We need the front wall for a rack case of sealed lead batteries. Under a charging fault these give off gas, which must escape by itself to the front. The panel also shows the pack's lamp and holds the case's earth screw.

Positions are from the middle of the case's underside at the panel's outer face, in mm. The case is 445 wide; its side walls end 1.2 behind that face and their tops are 85.8 up. M4 threads in the walls' end flanges sit 214.5 to each side, 14.5 and 72.5 up. Their screws come with toothed washers, which bite through the panel's paint and bond it to the case. The lid's edge begins 27.7 behind the face, and its top is 87 up. The lamp has an 8 mm threaded body and goes in the middle, 43.5 up. The earth screw is M4, with at least 10 mm clear round it.

No load beyond handling. Indoors, 0 to 40 °C, IP20: nothing may admit a 12.5 mm probe. Quantity: 2,000 a year.

Gas has to leave without a fan, and fingers must stay out. I put 24 upright slots of 4 x 30 mm in two groups of twelve, 115 mm to each side of the middle. Together they open about 28 cm², and no slot comes near the 12.5 mm probe.

With no load to carry, 1.2 mm DC01 steel is enough. One bend at the top makes a 27 mm flange that lies on the walls, stiffens the long edge and stops 0.7 mm short of the lid. The panel ends 0.5 mm above the underside, so it stays clear of whatever the case rests on.

The lamp's hole is 8.2 mm, and the four corner holes are 4.8 mm for M4. The earth screw gets a clinch nut 195 mm from the middle, 23 mm beyond the last slot.

Turret punching makes the slots with a standard tool. The panel is then folded and powder coated, with the nut's thread masked.

CAD program (CadQuery, mm):

```python
"""Front panel."""

import cadquery as cq

WIDTH = 445
HEIGHT = 87
T = 1.2
R = 1.2
MID = HEIGHT / 2
M4_CLEAR = 4.8
M4_NUT_HOLE = 5.4
SCREW_X, SCREW_DZ = WIDTH / 2 - 8, 29  # corner screws
PANEL_FOOT = 0.5  # the front panel ends above the underside
FRONT_RIM = 27
VENT_W, VENT_H, VENT_PITCH, VENT_COUNT, VENT_X = 4, 30, 10, 12, 115  # let battery gas out
LAMP_HOLE = 8.2  # in the middle of the front panel
EARTH_AT = (195, MID)
SIDES = (-1, 1)
CORNER_SCREWS = [(i * SCREW_X, MID + k * SCREW_DZ) for i in SIDES for k in SIDES]
VENTS_X = [i * VENT_X + (n - (VENT_COUNT - 1) / 2) * VENT_PITCH for i in SIDES for n in range(VENT_COUNT)]

panel = (
    cq.Workplane("YZ")
    .moveTo(0, PANEL_FOOT)
    .lineTo(0, HEIGHT - T - R)
    .tangentArcPoint((T + R, T + R))
    .lineTo(FRONT_RIM, HEIGHT)
    .lineTo(FRONT_RIM, HEIGHT - T)
    .lineTo(T + R, HEIGHT - T)
    .tangentArcPoint((-R, -R))
    .lineTo(T, PANEL_FOOT)
    .close()
    .extrude(WIDTH / 2, both=True)
)

openings = (
    cq.Workplane("XZ")
    .pushPoints(CORNER_SCREWS)
    .circle(M4_CLEAR / 2)
    .pushPoints([(x, MID) for x in VENTS_X])
    .slot2D(VENT_H, VENT_W, 90)
    .pushPoints([(0, MID)])
    .circle(LAMP_HOLE / 2)
    .pushPoints([EARTH_AT])
    .circle(M4_NUT_HOLE / 2)
    .extrude(-T)
)

result = panel.cut(openings)
```
